At each front corner of a drawing machine a toothed idler, 9 mm long over its race and bored for an M3 screw, returns a drive belt; this part hangs it under a 1.5 mm steel deck, with the belt's middle 12.5 mm below the deck's underside. Measured from the idler's axis, the deck has slots for M4 screws 14 mm ahead and 14 mm behind, with 3 mm of adjustment, and the front wall's inner face lies 22.5 mm ahead, with a hole for an M3 tension screw 10 mm inboard and 4 mm below the deck's underside. A moving truck passes 5.8 mm outboard, with a 2 mm belt clamp on its inner face whose arms run 8.8 mm below the deck's underside and whose taller ears stop 23 mm behind the idler's axis, the belt pulls rearward with 24 N, and the two corners, mirror images of each other, take 2,000 a year.

The height is settled by the belt: 12.5 less half the idler's 9 mm leaves a block 8 mm thick. I saw it from 6061 flat bar, 18 x 38 mm, and tap four holes; no face needs milling.

The tension screw enters 4 mm below the deck, exactly half the thickness. Since the other holes are tapped right through, the same block turned over fits the opposite corner.

It reaches 4 mm outboard of the idler, 1.8 mm clear of the truck and 0.8 mm above the arms of its belt clamp, and 14 mm inboard to take in the tension screw. The front face stands 3.5 mm from the wall at mid-adjustment, so the block can be drawn forward. The tension thread is 10 mm deep.

The belt's pull tries to tip the block: 24 N x 12.5 mm over screws 28 mm apart is 11 N, little for an M4.

The part in CadQuery (millimetres):

```python
"""Idler block. Its screw draws it forward in the deck's slots until the belt has about 12 N; then it is clamped. The left one is turned over.
The origin lies on the idler's axis at mid-thickness, 4 below the deck's underside; -y is forward and, on the right one, +x is outboard."""

import cadquery as cq

THIN = 1.5
Y_MOTOR_X = 156
IDLER_L = 9
ROD_Z = -14
BLOCK_W, BLOCK_L, BLOCK_T, BLOCK_MID = 18, 38, -ROD_Z - IDLER_L / 2 - THIN, -5  # idler block
BLOCK_PITCH = 28
TENSION_X = 146
TENSION_THREAD = 10
TENSION_DRILL = 12

block = (
    cq.Workplane("XY")
    .moveTo(BLOCK_MID, 0)
    .rect(BLOCK_W, BLOCK_L)
    .moveTo(0, 0)
    .circle(3 / 2)
    .rarray(1, BLOCK_PITCH, 1, 2)
    .circle(4 / 2)
    .extrude(BLOCK_T / 2, both=True)
    .copyWorkplane(cq.Workplane("XZ", origin=(0, -BLOCK_L / 2, 0)))
    .pushPoints([(TENSION_X - Y_MOTOR_X, 0)])
    .cboreHole(2.5, 3, TENSION_THREAD, TENSION_DRILL)
)

result = block
```
